Design the anchorage for one lifting eye of a 500 kg cabinet.

- The eye is an M12 bolt that pulls straight up with 1250 N.
- It passes through a lid and the top of a roof beam, 2.7 mm together, midway between the beam's legs. Its thread reaches 17.8 below the underside of the beam's top.
- The beam is folded from 1.52 stainless sheet, open below. Inside, it is 117 wide between its legs and 76 deep, and its upper corners have a radius of 1.5.
- The thin top must not carry the pull alone. It has to reach both legs.
- The bolt is screwed in from above, when the inside can no longer be reached.
- The beam is welded stainless, and the roof is never opened for inspection of this part.
- Yearly need: 1,200.

The pull has to cross from the bolt to two legs 117 apart, so the anchorage is a small bridge. I fold a channel from 3.42 mm stainless 304, 50 wide and 23 high, and set it across the beam against the underside of its top.

Its length is 113, to clear the rounded corners. That leaves about 2 mm at each leg, which the weld fills. In the middle is a hole of 14.8 for the pilot of an M12 weld nut. The nut is welded on between the channel's flanges, so it cannot turn when the eye is screwed in from above. Channel and nut need 13.4 of the 17.8 of thread.

As a simple beam it sees 1250 x 113 / 4 = 35 N m. Across the hole the section modulus is about 800 mm3, so the stress is 44 MPa. A flat strip of that gauge would have only about 70 mm3 there, and would yield. Laser and brake suffice for the form.

The part in OpenSCAD (millimetres):

```openscad
// Eye cleat. Leads the pull of a lifting eye into both legs of the roof beam.

$fn = 96;

STOUT = 1.52;
THICK = 3.42;
WELD_NUT_HOLE = 14.8;  // DIN 929, M12
// the channels that the booth is lifted by
CLEAT_W = 50;
CLEAT_H = 23;
CLEAT_R = 4.5;  // inside the bend
BEAM_W = 120;
eps = 0.01;

// A rectangle that hangs under y = 0, with its top corners rounded.
module round_top(w, h, r) {
    hull() {
        for (side = [-1, 1])
            translate([side * (w / 2 - r), -r])
                circle(r);
        translate([-w / 2, -h])
            square([w, h - r]);
    }
}

// The section of the bent sheet.
module sheet_section() {
    difference() {
        round_top(CLEAT_W, CLEAT_H, CLEAT_R + THICK);
        translate([0, -THICK])
            round_top(CLEAT_W - 2 * THICK, CLEAT_H - THICK + eps, CLEAT_R);
    }
}

// A channel along x that hangs under z = 0.
module cleat(length) {
    rotate([90, 0, 90])
        linear_extrude(length, center = true)
            sheet_section();
}

// A round hole, as deep as the reach to each side of z = 0.
module hole(d, reach = 5) {
    cylinder(d = d, h = 2 * reach, center = true);
}

difference() {
    cleat(floor(BEAM_W - 4 * STOUT));
    hole(WELD_NUT_HOLE);
}
```
